- Job: fixed ring at the waist of a small walking robot. A motor in the turning torso pulls itself round on it, endlessly both ways, and it stops the torso lifting off.
- Datum: the vertical axis and the top of the frame below, which reaches 29.65 mm radius.
- Frame: at 26.6 mm radius, three 1.9 mm pilots 5.7 deep at 30, 150 and 270 degrees, for 2.3 x 6 screws with 4.4 x 1.9 heads. Between them, three 2.4 mm holes 3 deep.
- Torso deck: a disc of 24.2 mm radius, its top at +0.1. It may lift 0.3, and turns in the frame's bore with 0.15 of play to each side. Parts standing on it reach 21.3 mm radius.
- Drive: 16-tooth idler, module 0.5, 20 degrees, tip radius 4.58, axis at 18.43 mm radius, face from +0.4 to +3.4.
- The torso's underside sweeps past at +4.6.
- Load: 0.17 N m through the idler; about 0.7 N when the robot is lifted by its head.
- Indoor toy, 30,000 a year.

The idler has to run round inside the ring, so I need an internal gear. Ninety teeth of module 0.5 give a pitch radius of 22.5 mm, which suits the idler's position. The roots lie at 23.15 mm and leave the idler's tips about 0.15 with the torso centred. The deck's sideways play of 0.15 and the 0.1 round my pegs can use that up, so the tips may touch the roots when the torso is pushed sideways by hand. Under drive the teeth push the idler inward, away from the roots.

The same teeth hold the torso down. They reach in to 22.1 mm, over a deck of 24.2, and start at +0.4, which gives the 0.3 mm of lift. No separate retainer is needed. At 0.17 N m the tooth force is 0.17/0.0225 = 7.6 N, spread over a 3 mm face.

I mould it in ABS, with the teeth, screw seats and pegs formed in one shot. Three 2.2 mm pegs locate it and three screws hold it. Their heads sink onto seats 1.3 mm thick, 2.1 below the flange, so nothing projects. A rim 1 mm high runs round the edge and ends at +4.4, clear of the torso.

The part in CadQuery (millimetres):

```python
"""Waist ring. The top of the frame below is at z = 56; angles count from +x."""

import math
import cadquery as cq

DRAFT = 1.0
LEAD_IN = 0.3  # chamfer at the tip of a peg
CLEAR = 2.5
WELL_D = 4.8
LEGS = 6
RING_R, RING_Z, RING_TOP = 30, 56, 60.4
TEETH_Z, TEETH_TOP = 56.4, 59.4  # internal gear of the waist ring
RING_SEAT = 57.3  # screw seats in the waist ring
POST_R = 26.6
MODULE = 0.5
PRESSURE_ANGLE = 20
BACKLASH = 0.05
RING_TEETH = 90
DECK_R = 24.2


def toward(length, angle):
    return length * math.cos(math.radians(angle)), length * math.sin(math.radians(angle))


def level(z):
    return cq.Workplane("XY", origin=(0, 0, z))


def gear_outline(plane, teeth, addendum=1.0, dedendum=1.25, backlash=BACKLASH):
    """Involute teeth, the first one centred on +x; the root lies outside the base circle."""
    angle, pitch = math.radians(PRESSURE_ANGLE), MODULE * teeth / 2
    base, tip, root = pitch * math.cos(angle), pitch + MODULE * addendum, pitch - MODULE * dedendum
    bend = (2 * root + tip) / 3

    def involute(a):
        return math.tan(a) - a

    thick = (MODULE * math.pi / 2 - backlash) / (2 * pitch) + involute(angle)

    def half(r):
        return math.degrees(thick - involute(math.acos(base / r)))

    sketch = plane.moveTo(*toward(root, -half(root)))
    for k in range(teeth):
        middle = 360 * k / teeth
        if k:
            sketch = sketch.lineTo(*toward(root, middle - half(root)))
        sketch = (
            sketch.threePointArc(toward(bend, middle - half(bend)), toward(tip, middle - half(tip)))
            .lineTo(*toward(tip, middle + half(tip)))
            .threePointArc(toward(bend, middle + half(bend)), toward(root, middle + half(root)))
        )
    return sketch.close()


def ring_of(radius, count, first=0):
    return [toward(radius, first + 360 * k / count) for k in range(count)]


POSTS = ring_of(POST_R, LEGS, 30)
RING_PEG = 2.2

ring = (
    cq.Workplane("XZ")
    .polyline([
        (DECK_R + 0.4, RING_Z), (RING_R, RING_Z), (RING_R - 0.06, RING_TOP), (RING_R - 1.2, RING_TOP), (RING_R - 1.25, TEETH_TOP),
        (21.5, TEETH_TOP), (21.5, TEETH_Z), (DECK_R + 0.4, TEETH_Z),
    ])
    .close()
    .revolve(360, (0, 0, 0), (0, 1, 0))
)

gear = gear_outline(
    level(TEETH_Z - 0.2), RING_TEETH, addendum=1.3, dedendum=0.8, backlash=-BACKLASH
).extrude(TEETH_TOP - TEETH_Z + 0.7)

# Pegs with a chamfered tip.
pegs = (
    level(RING_Z)
    .pushPoints(POSTS[1::2])
    .circle(RING_PEG / 2)
    .extrude(-2.4)
    .faces("<Z")
    .edges()
    .chamfer(LEAD_IN)
)

wells = level(RING_TOP).pushPoints(POSTS[::2]).circle(WELL_D / 2).extrude(RING_SEAT - RING_TOP, taper=DRAFT)
screws = level(RING_SEAT).pushPoints(POSTS[::2]).circle(CLEAR / 2).extrude(RING_Z - RING_SEAT)

result = ring.cut(gear).union(pegs).cut(wells).cut(screws)
```
